- Each end of an induction motor's rotor needs a ring that joins the ends of the cage bars electrically. The motor has two poles and turns at 24,000 rpm.
- Datum: the end face of the laminated stack, against which the ring lies.
- Bars: 22 of copper, 3.05 mm across as fitted, evenly spaced on a 35.2 mm circle. Their heads need 1 mm beyond the ring.
- Balance ring: its 26 mm hub passes through the middle, and its 37 mm rim begins 8 mm from the datum.
- Assembly: the finished rotor slides in through a 40.6 mm stator bore.
- The ring should run at a lower current density than the bars.
- The budget has no casting dies.
- Two per motor, 4,000 a year.

A cast cage would need a die, so I turn and drill separate rings and silver-braze the bars into them.

In a two-pole cage of 22 bars the ring carries 1 / (2 sin 8.18°) = 3.5 times the current of one bar. Its section is 6.5 x 6 = 39 mm², or 5.3 times a bar's 7.3 mm², so its current density is lower.

The outside is 40 mm, which passes the stator with 0.3 mm a side. The 27 mm bore clears the balance ring's hub by 0.5 mm. At 6 mm long, with 1 mm bar heads, it stays 1 mm short of the balance rim.

Its middle runs at 42 m/s, a mean hoop stress of 8,900 x 42² = 16 MPa. Between holes and edges only 3.45 of the 6.5 mm is left, so 16 x 6.5 / 3.45 = 30 MPa there. I use CuCr1Zr, which stays stronger than pure copper after brazing and still conducts well.

The part in OpenSCAD (millimetres):

```openscad
// End ring.

$fn = 96;

ROTOR_D = 40;
BARS = 22;
BAR_R = 17.6;
BAR_HOLE_D = 3.05;
END_RING_BORE = 27;
END_RING_L = 6;

eps = 0.01;


module ring(d, bore, length) {
    difference() {
        cylinder(d = d, h = length);
        translate([0, 0, -eps])
            cylinder(d = bore, h = length + 2 * eps);
    }
}


module bar_holes(length) {
    for (i = [0 : BARS - 1])
        rotate([0, 0, i * 360 / BARS])
            translate([BAR_R, 0, -eps])
                cylinder(d = BAR_HOLE_D, h = length + 2 * eps);
}


difference() {
    ring(ROTOR_D, END_RING_BORE, END_RING_L);
    bar_holes(END_RING_L);
}
```
